An angle sensor under a servo's output shaft must follow that shaft with no lost motion, although the two axes may be slightly out of line, and the only load is the light drag of the sensor's wiper. From z = 0 at the output shaft's lower end, the shaft has a 4.5 mm bore up to z = 4.0, a cone up to z = 4.3 and then a 4.2 mm seat, with a flat 1.7 mm from its centre, up to z = 6.8; the sensor's 2.5 mm shaft, with a flat 0.8 mm from its centre on the same side, comes up the middle to z = 4.0. The connecting piece is needed 20,000 times a year, must pull off the sensor's shaft by hand and works from -20 to +60 °C.

Any play here would be read as a false angle, so the coupler is tight on both shafts. Acetal is springy enough to take that fit and slides off again by hand. The piece is injection moulded.

Outside it is 4.27 mm across, 0.07 mm tight, and inside 2.45 mm, 0.05 mm tight, with flats to match. Both fits are held to ±0.036 mm, so even the loosest piece still grips at 20 °C, by 0.034 mm outside and 0.014 mm inside. The outer fit is the tighter one because of the cold: down to -20 °C acetal shrinks about 0.017 mm more than the steel seat (40 K x 0.0001 per K x 4.2 mm). With an outside of 4.25 mm the loosest piece would have 0.003 mm of play there; at 4.27 mm, with its flat 1.735 mm from the centre, it still grips the seat by 0.017 mm.

It is 5.5 mm long. The upper 2.5 mm sits in the keyed seat. The sensor's shaft enters only the lower 2.7 mm, which hangs free in the 4.5 mm bore with 0.115 mm all round. That free end can move sideways and take up the run-out between the axes.

A 0.3 mm chamfer at the top and a 0.3 mm funnel at the bottom guide the two shafts in.

The part in CadQuery (millimetres):

```python
"""Coupler. Acetal, keyed and tight at both ends. It winds up 0.02 degrees under the wiper's drag, and its free end takes up run-out.

z = 0 is the coupler's own lower end, 1.3 mm above the output shaft's lower end."""

import cadquery as cq

LEAD_IN = 0.3
COUPLER_D = 4.2
COUPLER_FLAT = 1.7
COUPLER_H, COUPLER_GRIP = 5.5, 0.05  # tight on the sensor's shaft
SEAT_GRIP = 0.07  # tighter in the output shaft: in the cold acetal shrinks more than the steel seat
POT_SHAFT = 2.5
POT_FLAT = 0.8


def keyed(diameter, flat):
    """A circle with one flat, that far from its centre."""
    return (
        cq.Sketch()
        .circle(diameter / 2)
        .push([(flat + diameter / 2, 0)])
        .rect(diameter, diameter, mode="s")
        .reset()
    )


def coupler_bore():
    """The flatted hole for the potentiometer's shaft, with a funnel at its lower end."""
    hole = (
        cq.Workplane("XY")
        .placeSketch(keyed(POT_SHAFT - COUPLER_GRIP, POT_FLAT - COUPLER_GRIP / 2))
        .extrude(COUPLER_H)
    )
    funnel = (
        cq.Workplane("XY")
        .placeSketch(keyed(POT_SHAFT - COUPLER_GRIP + 2 * LEAD_IN, POT_FLAT - COUPLER_GRIP / 2 + LEAD_IN))
        .extrude(LEAD_IN, taper=45)
    )
    return hole.union(funnel)


coupler = (
    cq.Workplane("XY")
    .placeSketch(keyed(COUPLER_D + SEAT_GRIP, COUPLER_FLAT + SEAT_GRIP / 2))
    .extrude(COUPLER_H)
    .faces(">Z")
    .edges()
    .chamfer(LEAD_IN)
    .cut(coupler_bore())
)

result = coupler
```
